The coldest piece of a cryopump closes the end of a helium cylinder and cools an array of cones to below 20 K. Heights are from its underside, where the array is screwed on through four 3.4 mm holes on a 30 mm circle. The cylinder, 20 mm outside and 18 bore, ends at 30 mm; a 17.8 mm displacer comes down to 6.5 mm and blows gas from side holes at 16. A thermometer bulb, a 6 mm tube open at its foot, stands upright at radius 15, midway between two screws, and this piece must close it. The array's hub leaves a 50 mm bore around it, helium reaches 27.6 bar, and 300 are made a year.

OFHC copper carries the heat from the array into the gas, and one turned piece from 40 mm bar gives a closed end without another joint to leak. The flange is 39 mm across and 6 thick, which fits inside the hub and gives the four M3 threads their length.

The bore is 18.3 mm for 24 mm above the floor. Gas leaving the displacer's side holes sweeps this bare copper through a 0.25 mm gap, and the hone for the cylinder runs out in it. Above it, an 8 mm socket takes the cylinder for brazing. The barrel is 23 mm outside; its 2.35 mm wall sees about 12 MPa at full pressure.

The bulb stands in a blind hole 6.1 mm wide and 4.5 deep, so 1.5 mm of copper closes its foot and the hydrogen lies directly on the metal it measures.

The part in build123d (millimetres):

```python
"""Second station."""

from math import cos, radians, sin
from build123d import *

BORE_2 = 18
TUBE_2 = 20
STATION_SOCKET = 8
STATION_2_D = 39
STATION_T = 6
SLEEVE_L, RUN_OUT = 24, 0.3  # the cylinder's bore ends in wider, bare copper: the hone runs out there, and the cold gas sweeps it
STATION_2_PCD = 30
STATION_2_H = STATION_T + SLEEVE_L + STATION_SOCKET
BULB_D = 6
BULB_SEAT = 4.5
BULB_X = STATION_2_PCD / 2


def polar(r, angle):
    return r * cos(radians(angle)), r * sin(radians(angle))


def circle_of(pcd, count, start=0):
    return [polar(pcd / 2, start + 360 * k / count) for k in range(count)]


ARRAY_HOLES = circle_of(STATION_2_PCD, 4, 45)


def steps(z, *rows):
    """Corners (diameter, z) of a turned outline that starts at z. A row: diameter, z of its end, chamfer at its start, at its end."""
    corners = []
    for d, end, *chamfers in rows:
        first, last = chamfers or (0, 0)
        corners += [(d - 2 * first, z)] * bool(first) + [(d, z + abs(first)), (d, end - abs(last))] + [(d - 2 * last, end)] * bool(last)
        z = end
    return corners


STATION_2 = {"outside": steps(0, (STATION_2_D, STATION_T), (TUBE_2 + 3, STATION_2_H)),
             "inside": steps(0, (0, STATION_T), (BORE_2 + RUN_OUT, STATION_T + SLEEVE_L), (TUBE_2 + 0.1, STATION_2_H))}
DOWN = (Align.CENTER, Align.CENTER, Align.MAX)


def turned(outside, inside, grooves=(), recesses=()):
    with BuildPart() as piece:
        with BuildSketch(Plane.XZ):
            Polygon(*[(d / 2, z) for d, z in outside + inside[::-1]], align=None)
            for cuts, side in ((grooves, Align.MIN), (recesses, Align.MAX)):
                for d, z, width in cuts:
                    with Locations((d / 2, z)):
                        Rectangle(d / 2, width, align=(side, Align.CENTER), mode=Mode.SUBTRACT)
        revolve(axis=Axis.Z)
    return piece.part


def holes(plane, places, d, depth):
    """Holes into the piece in hand, from a plane that looks out of it."""
    with Locations(*[plane.location * Pos(*place) for place in places]):
        Cylinder(d / 2, depth, align=DOWN, mode=Mode.SUBTRACT)


def level(z):
    return Plane.XY.offset(z)


with BuildPart() as station:
    add(turned(**STATION_2))
    holes(level(STATION_T), ARRAY_HOLES, 3, STATION_T)
    holes(level(STATION_T), [(-BULB_X, 0)], BULB_D + 0.1, BULB_SEAT)

result = station.part
```
